Please design the slat that forms the seat of a garden lounger. Sixteen go in each, so 24,000 a year. It spans two side rails whose inner faces are 570 mm apart. Each rail has a mortise for it, 48.6 mm long, 8.2 mm high and 13 mm deep, centred 12 mm below the rail's top. The slat's upper face must lie flush with that top, and no open mortise may show.

Slats follow each other every 74 mm, and rain must drain between them. A batten 12 mm thick runs under their middles and has to be fixed to each from below. A sitter's 1,100 N spreads over five slats: take 220 N at mid-span. People sit on it with bare skin, and it stays out in the rain all season.

Bare teak suits skin and weather. The slat is 48 × 16 mm, which leaves 26 mm gaps for rain. At mid-span 220 N gives 220 × 570 / 4 = 31 Nm, and with the screw hole taken off the stress is about 16 MPa.

At 24,000 a year it should be plain strip with little work on it: saw, rout both ends, drill one hole. Each tenon is 8 mm thick and 12 mm long, flush with the underside, so its thickness is set from the machine's bed. The upper 8 mm stops at the rail as a shoulder and covers the mortise. A 1.5 mm chamfer leads the tenon in, and the long edges are rounded 2 mm.

A 25 mm screw through the batten enters 13 mm, so its tip stays 3 mm below the seat. The 2.8 mm pilot hole is 12 mm deep.

The model, in CadQuery:

```python
"""Seat slat."""

import cadquery as cq

EDGE = 2  # radius on the long edges of planed strip
LEAD_IN = 1.5  # chamfer on the ends of hidden tenons
WIDTH = 620
RAIL_T = 25
INSIDE = WIDTH - 2 * RAIL_T
SLAT_W, SLAT_T = 48, 16
TENON_T = 8
TENON_L = 12
PILOT_D = 2.8
SLAT_PILOT = 12
ON_BASE = (True, True, False)

strip = (
    cq.Workplane("XY")
    .box(SLAT_W, WIDTH, SLAT_T, centered=ON_BASE)
    .edges("|Y")
    .fillet(EDGE)
)

slat = (
    cq.Workplane("XY")
    .box(SLAT_W, INSIDE + 2 * TENON_L, TENON_T, centered=ON_BASE)
    .faces("|Y")
    .edges()
    .chamfer(LEAD_IN)
    .union(cq.Workplane("XY").box(SLAT_W, INSIDE, SLAT_T, centered=ON_BASE))
    .intersect(strip)
    .faces("<Z")
    .workplane(origin=(0, 0, 0))
    .hole(PILOT_D, SLAT_PILOT)
)

result = slat
```
